- Frame of a wing corkscrew. It stands on the bottle, guides the handle's spindle and carries two lever arms. Heights are from its lower rim, on the axis.
- Spindle: 11.2 mm round, turns and slides; the handle widens above 102 mm at its lowest.
- Arm pivots: 16.5 mm either side, at 78 mm. Pins are 4.85 mm, stepping to 3.45 mm at the back.
- Arms: toothed sectors of 13.55 mm tip radius, 5.2 mm thick, hubs 5.4 mm. Hanging, each arm's centreline lies 3.5 mm outside its pivot; the neck is 5.8 mm thick, and 5.2 mm at 40 mm down. The frame stops them at 2.4 and 159.5 degrees from hanging.
- Plastic seat ring inside the rim: 38.3 mm across, narrowing 1 degree a side, 12.4 mm high; barbs 38.7 mm across at 8.6 to 9.9 mm.
- Corks of 24 mm pass through.
- 230 N down on each pivot, double in overload.
- Fingers hold it. Wine and damp.
- 200,000 a year.

Guide, gear covers, posts and collar in one piece suit a zinc die casting at this volume, chromed against wine and damp. Each sector runs between two cheeks of 14 mm radius, which cover its teeth at front and back; the outer side stays open for the arm.

The slots are 5.7 mm wide at the axis and open by 0.5 degrees a side, so their slides can leave. That gives 6.0 mm at the pivots and cheeks 1.5 mm thick. The end of each slot's roof stops the raised arm; the curved posts stop the hanging one.

Holes of 5.1 mm in front and 3.7 mm behind leave the pins 0.25 mm of play, which also absorbs some shift between the die halves.

The guide is cored at 11.1 mm from both ends and reamed to 11.6 mm, for a straight running fit. A groove 38.8 mm across and 1.6 mm wide takes the seat ring's barbs. It is an undercut, so it is milled. Between the posts a 40 mm high window receives the cork.

The model, in CadQuery:

```python
"""Body."""

from math import cos, radians, sin, tan
import cadquery as cq

PIVOT_X = 16.5
PIVOT_Z = 78
GUIDE_D, GUIDE_TOP, GUIDE_BLEND = 15, 96.8, 2
BORE, CORED_BORE, BORE_DRAFT = 11.6, 11.1, 0.5  # reamed through a hole that is cored from both ends
CHEEK_R, CORNER_R = 14, 1.5
SHOULDER_ANGLE = 80  # where the hollow of the shoulder leaves the round of the cheek
FRAME_T = 9  # over both cheeks
FRAME_DRAFT, EDGE_R = 3, 0.6
WINDOW_TOP, WINDOW_R = 62.2, 3
POST_OUT = (17.1, 19, 19.7)  # half widths at the top, middle and foot of the posts
POST_IN = (13.9, 15.4, 15.9)
RIB_IN = (12.2, 13.4, 13.9)
RIB_T = 2.6
SKIRT_D, SKIRT_TOP_D, SKIRT_H, SKIRT_R = 41.6, 40, 13.8, 1.2
STEP_D, STEP_TOP_D, STEP_TOP = 30.6, 28.6, 22
LEDGE_RISE = 0.5  # slope of the collar's two ledges
SEAT_D, SEAT_H, SEAT_DRAFT = 38.2, 12.4, 1  # takes the liner
CATCH_D, CATCH_Z, CATCH_W = 38.8, 8.4, 1.6  # groove milled in the seat for the liner's barbs
CORK_D = 25  # passes a 24 mm wine cork
SLOT_W, SLOT_DRAFT, SLOT_FILLET = 5.7, 0.5, 0.4  # gear slots, at the axis
SLOT_ROOF, SLOT_FLOOR = (12.4, 13.9), (12.7, 14.2)  # above and below the pivot, at the axis and at the outer end
HEAD_HOLE, TAIL_HOLE = 5.1, 3.7  # cored in the front and back cheeks; plated, they leave the rivet 0.2 of play
ARM_OFFSET = 3.5
WING_NECK_W = 5.8
RAISED = 159.5


def slope(angle):
    return tan(radians(angle))


def polar(r, angle, centre=(0, 0)):
    return centre[0] + r * cos(radians(angle)), centre[1] + r * sin(radians(angle))


def round_corners(sketch, r, *points):
    """Fillet the vertices of a sketch that lie nearest to the points."""
    for p in points:
        sketch.reset().vertices(cq.selectors.NearestToPointSelector((*p, 0))).fillet(r)
    return sketch.reset()


def post_line(half_widths, top=WINDOW_TOP):
    """Three points down a post, the last one inside the collar's ledge."""
    foot = SKIRT_H - 1
    return list(zip(half_widths, (top, (WINDOW_TOP + foot) / 2, foot)))


def frame_outline():
    """Cheeks, guide and posts, seen from the front."""
    pivot, shoulder = (PIVOT_X, PIVOT_Z), (GUIDE_D / 2 + 0.3, GUIDE_TOP)
    outer, inner = post_line(POST_OUT, PIVOT_Z - CHEEK_R), post_line(POST_IN)
    side = (
        cq.Workplane()
        .moveTo(*inner[0])
        .threePointArc(inner[1], inner[2])
        .lineTo(*outer[2])
        .threePointArc(outer[1], outer[0])
        .threePointArc(polar(CHEEK_R, 0, pivot), polar(CHEEK_R, SHOULDER_ANGLE, pivot))
        .tangentArcPoint(shoulder, relative=False)
        .wire()
        .val()
    )
    top, window = (cq.Edge.makeLine((x, z), (-x, z)) for x, z in (shoulder, inner[0]))
    wire = cq.Wire.assembleEdges([*side.Edges(), top, *side.mirror("YZ").Edges()[::-1], window])
    outline = cq.Sketch().face(wire)
    for s in (1, -1):
        round_corners(outline, CORNER_R, *((s * x, z) for x, z in (shoulder, outer[0])))
        round_corners(outline, WINDOW_R, (s * inner[0][0], inner[0][1]))
    return outline


def rib_outline():
    """The rib on the inside of a post; it curves into the top of the window."""
    inner = post_line(RIB_IN, WINDOW_TOP + 0.2)
    top, back = inner[0], POST_IN[0] + 1.5
    wire = (
        cq.Workplane()
        .moveTo(*top)
        .threePointArc(inner[1], inner[2])
        .lineTo(POST_IN[2] + 2, inner[2][1])
        .lineTo(POST_IN[1] + 2, inner[1][1])
        .lineTo(back, top[1] + 1.5)
        .lineTo(GUIDE_D / 2, top[1] + 1.5)
        .lineTo(GUIDE_D / 2, top[1])
        .close()
        .val()
    )
    return round_corners(cq.Sketch().face(wire), WINDOW_R, top)


def gear_slot():
    """The room for the right sector. The end of its roof is the wing's upper stop."""
    pivot, reach = (PIVOT_X, PIVOT_Z), PIVOT_X + 2 * CHEEK_R
    back = polar(ARM_OFFSET + WING_NECK_W / 2, RAISED, pivot)
    stop = polar((PIVOT_Z + SLOT_ROOF[1] - back[1]) / sin(radians(RAISED - 90)), RAISED - 90, back)
    floor = (PIVOT_X - 0.5, PIVOT_Z - SLOT_FLOOR[1])
    near, far = SLOT_W / 2, SLOT_W / 2 + reach * slope(SLOT_DRAFT)
    plan = (
        cq.Workplane()
        .polyline([(0, -near), (reach, -far), (reach, far), (0, near)])
        .close()
        .extrude(2 * GUIDE_TOP)
    )
    return (
        cq.Workplane("XZ", origin=(0, FRAME_T, 0))
        .polyline([(0, PIVOT_Z - SLOT_FLOOR[0]), floor, polar(reach - PIVOT_X, -30, floor),
                   (reach, GUIDE_TOP + 5), polar(8, RAISED - 90, stop), stop, (0, PIVOT_Z + SLOT_ROOF[0])])
        .close()
        .extrude(2 * FRAME_T)
        .intersect(plan)
        .edges()
        .filter(lambda e: 0.1 < e.Center().x < reach - 0.1 and abs(e.Center().y) > 1)
        .fillet(SLOT_FILLET)
    )


def collar_section():
    skirt, ledge, step = (SKIRT_TOP_D / 2, SKIRT_H), (STEP_D / 2, SKIRT_H + LEDGE_RISE), (STEP_TOP_D / 2, STEP_TOP)
    rim, seat = (SKIRT_D / 2, 0), (SEAT_D / 2 - SEAT_H * slope(SEAT_DRAFT), SEAT_H)
    section = cq.Sketch().polygon([
        (SEAT_D / 2, 0), rim, skirt, ledge, step, (CORK_D / 2, STEP_TOP + LEDGE_RISE),
        (CORK_D / 2 + (STEP_TOP - SEAT_H) * slope(FRAME_DRAFT), SEAT_H), seat, (SEAT_D / 2, 0),
    ])
    round_corners(section, SKIRT_R, skirt)
    round_corners(section, EDGE_R, ledge, step)
    return round_corners(section, 0.4, rim, seat)


def guide_core(end):
    """The cored hole of the guide, from its middle to the height end."""
    middle = (WINDOW_TOP + GUIDE_TOP) / 2
    return (
        cq.Workplane("XZ")
        .polyline([(0, middle), (CORED_BORE / 2, middle),
                   (CORED_BORE / 2 + abs(end - middle) * slope(BORE_DRAFT), end), (0, end)])
        .close()
        .revolve()
    )


def body_casting():
    """The body before its guide is reamed and its seat grooved."""
    plan = (
        cq.Workplane()
        .rect(4 * (PIVOT_X + CHEEK_R), FRAME_T)
        .extrude(2 * GUIDE_TOP)
        .union(cq.Workplane().circle(GUIDE_D / 2).extrude(2 * GUIDE_TOP))
        .edges("|Z")
        .filter(lambda e: abs(e.Center().x) < GUIDE_D / 2)
        .fillet(GUIDE_BLEND)
    )
    frame = (
        cq.Workplane("XZ")
        .placeSketch(frame_outline())
        .extrude(GUIDE_D / 2 + 1, taper=FRAME_DRAFT)
        .mirror("XZ", union=True)
        .intersect(plan)
        .edges()
        .filter(lambda e: min(abs(v.Y) for v in e.Vertices()) > FRAME_T / 2 - 0.01
                and e.Center().z > SKIRT_H and abs(e.tangentAt(0.5).z) < 0.99999)
        .fillet(EDGE_R)
    )
    ribs = (
        cq.Workplane("XZ")
        .placeSketch(rib_outline())
        .extrude(RIB_T / 2, taper=FRAME_DRAFT)
        .faces("<Y")
        .edges("%CIRCLE")
        .fillet(EDGE_R)
        .mirror("XZ", union=True)
        .mirror("YZ", union=True)
    )
    collar = cq.Workplane("XZ").placeSketch(collar_section()).revolve()
    slot = gear_slot()
    body = (
        frame.union(ribs)
        .union(collar)
        .cut(slot)
        .cut(slot.rotate((0, 0, 0), (0, 0, 1), 180))
    )
    for hole, way in ((HEAD_HOLE, 1), (TAIL_HOLE, -1)):
        body = body.cut(
            cq.Workplane("XZ")
            .pushPoints([(-PIVOT_X, PIVOT_Z), (PIVOT_X, PIVOT_Z)])
            .circle(hole / 2)
            .extrude(way * FRAME_T)
        )
    for end in (WINDOW_TOP - 2, GUIDE_TOP + 2):
        body = body.cut(guide_core(end))
    return body


result = (
    body_casting()
    .cut(cq.Workplane().circle(BORE / 2).extrude(2 * GUIDE_TOP))
    .cut(cq.Workplane(origin=(0, 0, CATCH_Z)).circle(CATCH_D / 2).extrude(CATCH_W))
)
```
